- Fixed core of a drone's outrunner motor: it holds the bearings and the stator, and bolts to the arm.
- Datum: the arm's top face, z = 0, on the motor's axis.
- Two bearings, 4 × 9 × 4 mm: the lower starts at z = 2.2, the upper ends at 13.5.
- The stator has an 11 mm bore, is 6.5 mm high and sits at z = 6.3. Its winding begins at z = 3.9.
- The spinning bell, 29.2 mm across, starts at z = 4.2.
- Four M3 screws from below, on a 16 mm circle, reach z = 3.0.
- Loads: 17 N of thrust upward through the lower bearing, and 0.22 N m on the stator.
- Cooling air enters here, and three leads leave along the arm.
- 24,000 a year.

Everything here shares one axis, so I turn the base from 7075-T6 bar, from both ends. The flange is 3.4 mm thick: the screws get 3 mm of thread and stay 0.4 mm inside it, and the bell has 0.8 mm of clearance.

The tube is 10.97 mm across, which leaves a film of glue in the stator's bore. At 5.5 mm radius the torque is 40 N over 225 mm², under 0.2 MPa. The bearing seats are 9.02 mm for retaining compound, with about 1 mm of wall round the upper one. Between them a land bored to 7.6 mm stops both outer rings, and the thrust pushes the lower one against it.

Then the mill cuts four vents, 5.8 mm wide, out through the rim, for air and for the leads. What remains is four legs, each with a screw hole. A 3.4 mm nick forks each leg's end and saves weight, with 1.5 mm left to the thread.

The model, in CadQuery:

```python
"""Motor base."""

import math
import cadquery as cq

CORNERS = [(-1, -1), (-1, 1), (1, -1), (1, 1)]  # signs of x and y in the four quadrants round the motor's axis
MOTOR_PCD = 16  # the standard 16 x 16 motor pattern: four M3, 16 apart across the axis


def four(x, y):
    return [(a * x, b * y) for a, b in CORNERS]


MOTOR_HOLES = four(MOTOR_PCD / 2 * math.sqrt(0.5), MOTOR_PCD / 2 * math.sqrt(0.5))
BASE_T, BASE_D, BASE_FOOT_D, TUBE_D, TUBE_TOP, LAND_D = 3.4, 27, 22.4, 11, 13.5, 7.6
BASE_VENT, BASE_NICK = (7, 5.8), (11, 3.4)  # from which radius, how wide: the vents between the four legs, and the nick that forks each leg
BEARING_D = 9
BEARING_W = 4
SEAT_D = BEARING_D + 0.02  # room for retaining compound
BEARING_Z = [2.2, TUBE_TOP - BEARING_W]
STATOR_Z = 6.3
GLUE_GAP = 0.03


def section(points):
    """A half section (radius, z) to revolve."""
    return cq.Workplane("XZ").polyline(points).close()


BASE_SECTION = [(BEARING_D / 2 + 0.3, 0), (BASE_FOOT_D / 2, 0), (BASE_D / 2, BASE_T - 0.8), (BASE_D / 2, BASE_T), (TUBE_D / 2 + 0.7, BASE_T), (TUBE_D / 2 + 0.7, STATOR_Z),
                (TUBE_D / 2 - GLUE_GAP / 2, STATOR_Z), (TUBE_D / 2 - GLUE_GAP / 2, TUBE_TOP - 0.3), (TUBE_D / 2 - 0.3, TUBE_TOP), (BEARING_D / 2 + 0.3, TUBE_TOP), (SEAT_D / 2, TUBE_TOP - 0.3),
                (SEAT_D / 2, BEARING_Z[1]), (LAND_D / 2, BEARING_Z[1]), (LAND_D / 2, BEARING_Z[0] + BEARING_W), (SEAT_D / 2, BEARING_Z[0] + BEARING_W), (SEAT_D / 2, 0.3)]


def base_windows():
    """A quarter of the base: a vent, and the nick in the next leg. The leads leave by the vent toward -x."""
    windows = cq.Workplane("XY")
    for (start, width), angle in ((BASE_VENT, 0), (BASE_NICK, 45)):
        window = (
            cq.Workplane("XY")
            .box(BASE_D / 2 + 2 - start, width, BASE_T, centered=(False, True, False))
            .edges("|Z")
            .fillet(1.6)
            .translate((start, 0, 0))
            .rotate((0, 0, 0), (0, 0, 1), angle)
        )
        windows = windows.add(window)
    return windows.combine()


base = section(BASE_SECTION).revolve(360, (0, 0, 0), (0, 1, 0))
for angle in (0, 90, 180, 270):
    base = base.cut(base_windows().rotate((0, 0, 0), (0, 0, 1), angle))
base = base.cut(cq.Workplane("XY").pushPoints(MOTOR_HOLES).circle(3 / 2).extrude(BASE_T))

result = base
```
